Our electron lens collects the slow electrons that leave the sample and draws them up to a detector. This needs a tube at 1 kV on the beam's axis, inside earthed metal and in high vacuum.

All heights are above the sample. The earthed lens tip has a shoulder at 8.5 mm; above it the bore is at least 7 mm, but only 6 mm between 105 and 229.5 mm. Two insulating bushes grip the tube tightly and fill the space round it, at 26 to 29 mm and at 230 to 233 mm. Their bore is 5 mm. The detector's spring contact, a pin 1 mm thick, presses on the tube from the side, with its axis at 240 mm.

The tube stands in the strongest part of the lens field, which it must not distort. The primary beam comes down through it, so keep the passage wide. No gas may stay trapped. We need 60 a year.

Three things shape this tube: a wide way for the electrons, a safe gap to earth and no magnetism.

- **Material:** titanium grade 2. It stays non-magnetic even after cold drawing, which stainless does not always do, and it is clean in vacuum.
- **Section:** 5 mm outside, 4.4 mm inside. The narrowest earthed bore is 6 mm, so 0.5 mm of vacuum remains round the tube. The field there is 1 kV/0.5 mm = 2 kV/mm. The thin 0.3 mm wall gives the rest of the width to the electrons.
- **Length:** 231.5 mm. The lower end stops 1 mm above the earthed shoulder, close to the sample. The upper end stands at 241 mm, 1 mm above the axis of the detector's contact, so the whole 1 mm pin bears on the tube, with 0.5 mm to spare. With an end only level with that axis, half of the pin bears, and if the tube is slightly short or sits low, the pin can slip over the rim and the 1 kV is lost.
- **Vent:** the tight bushes close off the space round the tube. A 1.5 mm hole through one wall, 74 mm from the lower end, lets that space be pumped through the bore.

It is cut from drawn tube, and the vent is drilled in a jig.

The part in CadQuery (millimetres):

```python
"""Suction tube. It stands in two insulating bushes at 1 kV, from the in-lens detector's contact, and draws the secondary electrons up to it."""

import cadquery as cq

SUCTION_D = (5, 4.4)
SUCTION_Z = (9.5, 241)  # the contact's axis is at 240

tube = (
    cq.Workplane("XY", origin=(0, 0, SUCTION_Z[0]))
    .circle(SUCTION_D[0] / 2)
    .circle(SUCTION_D[1] / 2)
    .extrude(SUCTION_Z[1] - SUCTION_Z[0])
)
vent = cq.Workplane("YZ", origin=(0, 0, sum(SUCTION_Z) / 3)).circle(1.5 / 2).extrude(3)

result = tube.cut(vent)
```
